Design the blank of a mains circuit board: its outline and the holes for the parts below. Tracks and small components follow later.

It stands upright on four M3 pillars, 20 mm inside an instrument's rear panel. Places (x right, z up, in mm) are from the panel's earth screw, seen from the instrument's front.

- Pillars: (49, 32.5), (-1.5, 32.5), (-5.5, -17.5), (42.5, -33).
- Inlet: 1 mm pins at (12, -12.5) and (12, -26.5); a 4.8 x 0.8 earth tab at (8, -19.5) passes through unsoldered.
- Voltage selector: seven 1 mm pins on a 9 mm radius round (14.5, 20), the first at its right.
- Switch: four 1 mm pins, 3 either way from (42.5, -17.5).
- Inlet and selector are already in the panel when the board goes on.
- Afterwards a 10 mm nut driver must reach the earth screw, and its wire passes the board at (-6.5, 15).
- Room: x -17 to 54, z -38 to 38.
- The panel takes the push of plugs.
- 1,500 a year.

One board carries inlet, selector and switch, so no loose mains wires run between them. It is 1.6 mm FR4, etched and cut as a normal circuit board. At 63 x 74 mm it reaches all four pillars and stays 1 mm inside its room above, below and to the right.

The earth nut is tightened after the board is on, so I cut a notch in from the left edge. Round the screw it leaves at least 6 mm from the axis, enough for the 10 mm driver. It runs up to z = 21 to pass the wire, but is only 8 mm deep there against 16 mm at the screw. At full depth all the way up it would cut into one of the selector's pin holes. Beside the screw, 47 mm of the board's width remains.

Nine pins of inlet and selector must enter together, so the holes are 1.3 mm for 1 mm pins. The earth tab gets a 6 mm hole, 4.4 mm clear of the nearest pin holes.

CAD program (CadQuery, mm):

```python
"""Mains board.

The origin is the board's middle, 21.5 mm to the right of the earth screw; y points down and z to the rear panel.
The places of parts, pillars and board are from the instrument's axis, x right and z up; the earth screw is 75.5 mm to its left.
Pins and the notch's corners are from their part's place, with y down.
"""

import math

import cadquery as cq

PCB = 1.6
BOARD_HOLE = 3.2
PIN_HOLE = 1.3
INLET = (-60, -19.5)
INLET_PINS = [(-3.5, -7), (-3.5, 7)]
EARTH_PIN = -7.5
SELECTOR = (-61, 20)
SELECTOR_PINS = [(9 * math.cos(2 * math.pi * i / 7), 9 * math.sin(2 * math.pi * i / 7)) for i in range(7)]
SWITCH = (-33, -17.5)
SWITCH_PINS = [(x, y) for x in (-3, 3) for y in (3, -3)]
UPPER_PILLARS, LOWER_PILLARS = [(-26.5, 32.5), (-77, 32.5)], [(-81, -17.5), (-33, -33)]
PILLARS = UPPER_PILLARS + LOWER_PILLARS
EARTH = (-75.5, 0)
MAINS_BOARD, MAINS_W, MAINS_H = (-54, 0), 63, 74
EARTH_NOTCH = [(-15, 6), (-15, -21), (-2, -21), (-2, -12), (6, -4), (6, 6)]  # passes a nut driver and the earth wire


def on_mains_board(place, pins=((0, 0),)):
    return [(place[0] - MAINS_BOARD[0] + x, MAINS_BOARD[1] - place[1] + y) for x, y in pins]


pins = on_mains_board(INLET, INLET_PINS) + on_mains_board(SELECTOR, SELECTOR_PINS) + on_mains_board(SWITCH, SWITCH_PINS)
notch = (
    cq.Workplane("XY")
    .polyline(on_mains_board(EARTH, EARTH_NOTCH))
    .close()
    .extrude(PCB)
    .edges("|Z")
    .fillet(3)
)
board = (
    cq.Workplane("XY")
    .rect(MAINS_W, MAINS_H)
    .extrude(PCB)
    .edges("|Z")
    .fillet(1)
    .faces(">Z")
    .workplane(origin=(0, 0, 0))
    .pushPoints([on_mains_board(p)[0] for p in PILLARS])
    .hole(BOARD_HOLE)
    .pushPoints(pins)
    .hole(PIN_HOLE)
    .pushPoints(on_mains_board(INLET, [(EARTH_PIN, 0)]))
    .hole(6)  # the earth tab passes clear of the board
    .cut(notch)
)

result = board
```
